Two bays along one side of a laser cutter's frame need doors that one person can take off without tools once they are unlocked; 600 a year. Each opening is 1151.6 mm wide and 381.5 mm high. The door stands on two 8 mm tapered pins, 450 mm to either side of the middle and 13 mm behind its face, whose collars hold it 1.5 mm above the sill. The pins rise 15 mm above their collars, but only 1.5 mm is free over the door. Two snap-in locks, each needing a cut-out of 68 x 20.4 mm, sit 350 mm to either side of the middle and 35 mm below the opening's top. Beside them, magnets with 15 N pull hold the door by its back. Air must pass into the frame, while dust falling outside should stay out.

With 1.5 mm overhead, the door cannot be lifted straight off 15 mm pins; it has to tilt out at the top first. The holes in its lower flange are therefore 9.2 mm for the 8 mm pins, and the pins' taper does the rest.

It is a shallow pan of 1.52 mm DC01, 1148.6 x 378.5 mm, which leaves 1.5 mm all round. Flanges 25 mm deep on four sides stiffen the large face and give the pins a place to enter. Steel also lets the magnets hold it directly.

For air there are 30 louvres, in three rows of ten, each 60 x 12 mm and standing out 4 mm. They open downward, so falling dust slides past. They sit in the lower part, clear of locks and magnets. The louvres decide the process: a turret press punches the holes and forms the hoods in one clamping, then the flanges are folded.

CAD program (CadQuery, mm):

```python
"""Side door."""

import cadquery as cq

SKIN = 1.52
NEAR, FAR = -1, 1  # left and right of the door's middle, seen from outside
SIDES = (NEAR, FAR)
FLOOR_GAP = 45
FRAME_FRONT = -225
TUBE = 88.9
BEAM_H, BEAM_TOP = 101.6, 617
BEAM_LOW = BEAM_TOP - BEAM_H
SILL_TOP = FLOOR_GAP + TUBE
LEG_H, MID_X = BEAM_LOW - SILL_TOP, -1510
LEG_X = (FRAME_FRONT - TUBE / 2, MID_X)
BAY_W = LEG_X[0] - LEG_X[1] - TUBE
TAB_HOLE = 35
DOOR_GAP = 1.5
DOOR_DEPTH = 25
PIN_BACK = 13
PIN_HOLE = 9.2
LOCK_CUT_L, LOCK_CUT_W = 68, 20.4
DOOR_W = BAY_W - 2 * DOOR_GAP
DOOR_H = LEG_H - 2 * DOOR_GAP
LOCK_X = 350
PIN_SPAN = 450
LOUVRE_COLUMNS = (10, 100)  # count, pitch
LOUVRE_L, LOUVRE_W, LOUVRE_H, LOUVRE_ROWS = 60, 12, 4, (60, 95, 130)


def channel(width, length):
    """A folded sheet with a flange down each long side, its face on z = 0."""

    def bar(w, depth, radius):
        return (
            cq.Workplane("XY", origin=(0, 0, -DOOR_DEPTH))
            .box(w, length, depth, centered=(True, True, False))
            .edges("|Y and >Z")
            .fillet(radius)
        )

    return bar(width, DOOR_DEPTH, 2 * SKIN).cut(bar(width - 2 * SKIN, DOOR_DEPTH - SKIN, SKIN))


def pan(width, height):
    """A panel with four flanges: zero at the middle of its lower edge, its face on z = 0."""
    relief = 3 * SKIN
    upright = channel(width, height - 2 * relief)
    level = channel(height, width - 2 * relief).rotate((0, 0, 0), (0, 0, 1), 90)
    return upright.union(level).translate((0, height / 2, 0))


def louvre():
    """The hood of one louvre, open along its lower edge."""
    slope = (
        cq.Workplane("YZ")
        .polyline([(-LOUVRE_W / 2, 0), (LOUVRE_W / 2, 0), (-LOUVRE_W / 2, LOUVRE_H)])
        .close()
        .extrude(LOUVRE_L / 2, both=True)
    )
    ends = (
        cq.Workplane("XZ")
        .polyline([(-LOUVRE_L / 2, 0), (LOUVRE_L / 2, 0), (0, LOUVRE_L / 2)])
        .close()
        .extrude(LOUVRE_W, both=True)
    )
    return slope.intersect(ends)


def louvre_places():
    columns, pitch = LOUVRE_COLUMNS
    return [(pitch * (k - (columns - 1) / 2), y) for y in LOUVRE_ROWS for k in range(columns)]


lock_cuts = (
    cq.Workplane("XY", origin=(0, DOOR_H + DOOR_GAP - TAB_HOLE, 0))
    .pushPoints([(side * LOCK_X, 0) for side in SIDES])
    .rect(LOCK_CUT_L, LOCK_CUT_W)
    .extrude(-SKIN)
)
pin_holes = (
    cq.Workplane("XZ")
    .pushPoints([(side * PIN_SPAN, -PIN_BACK) for side in SIDES])
    .circle(PIN_HOLE / 2)
    .extrude(-SKIN)
)

hood = louvre().solids().val()
hoods = cq.Workplane("XY").pushPoints(louvre_places()).eachpoint(lambda place: hood.moved(place))

panel = pan(DOOR_W, DOOR_H).cut(lock_cuts).cut(pin_holes)
for x, y in louvre_places():
    assert abs(x) < DOOR_W / 2 and 0 < y < DOOR_H
panel = panel.union(hoods)
panel = panel.cut(
    cq.Workplane("XY", origin=(0, 0, -SKIN))
    .pushPoints(louvre_places())
    .eachpoint(lambda place: hood.moved(place))
)

result = panel
```
